- Top plate of the box at a bridge's tail end; it also steadies the upper end of the vertical pin on which the tail bogie swivels.
- Datum: the pin's axis, at the box's middle.
- Box: 370 mm along the bridge over its end plates, 960 mm across between the girder's webs.
- Pin: 100 mm ground shaft, passed down from above through the lid and a lower plate 762 mm below.
- The pin hangs from a 220 mm round cap, welded to the pin's upper end all round and held by four M12 bolts on an 85 mm radius, at 45° to the bridge.
- Load: 27 kN sideways on the pin, 125 mm below the lower plate; pin and cap weigh 70 kg.
- Fitters stand on it.
- 12 a year.

The lower plate takes the side load and a little more. By leverage the lid sees 27 × 125 / 762 = 4.4 kN, which on the 7 mm of the hole's edge that bears on the 100 mm pin is 4400 / (7 × 100) = 6 MPa. Strength there does not set the thickness; the threads do. At 15 mm, M12 bolts get more than one diameter of thread, so the cap needs no nuts inside a closed box.

The plate lies between the webs on the end plates, where it is welded. It is 370 × 958 mm: at 960 mm it would be just as wide as the gap and not drop in, while 958 mm leaves 1 mm a side for the weld to fill. Tack it with the pin in place. The centre hole is 100.5 mm: the half millimetre lets the pin line up with the bores below after welding. S355 is laser-cut flat, then drilled and tapped for the four bolts, and the centre hole's countersink is milled.

With a sharp upper edge, the centre hole would be only 0.25 mm from the pin there, so the weld bead under the cap would land on it and hold the cap off the lid. So the hole has a countersink on top, 8 mm deep at 45°, which clears a 6 mm fillet. It leaves 7 mm of straight edge below it to bear on the pin.

The model, in CadQuery:

```python
"""Tail lid."""

import cadquery as cq

PLAY = 0.5
WELD_PLAY = 2
HALF = 480
BOX_L = 370
LID_T = 15
KING_D = 100
KING_BOLT_R = 85
BEAD_SINK = 8  # clears the weld bead between pin and cap

w = BOX_L
h = 2 * HALF - WELD_PLAY  # drops in between the webs
t = LID_T

piece = (
    cq.Workplane("XY")
    .box(w, h, t, centered=(True, True, False))
    .faces(">Z")
    .workplane(origin=(0, 0, 0))
    .polarArray(KING_BOLT_R, 45, 360, 4)
    .hole(12)
    .faces(">Z")
    .workplane(origin=(0, 0, 0))
    .hole(KING_D + PLAY)
)

# The centre hole is the largest circle; only its upper edge is countersunk
piece = piece.faces(">Z").edges(cq.selectors.RadiusNthSelector(-1)).chamfer(BEAD_SINK)

result = piece
```
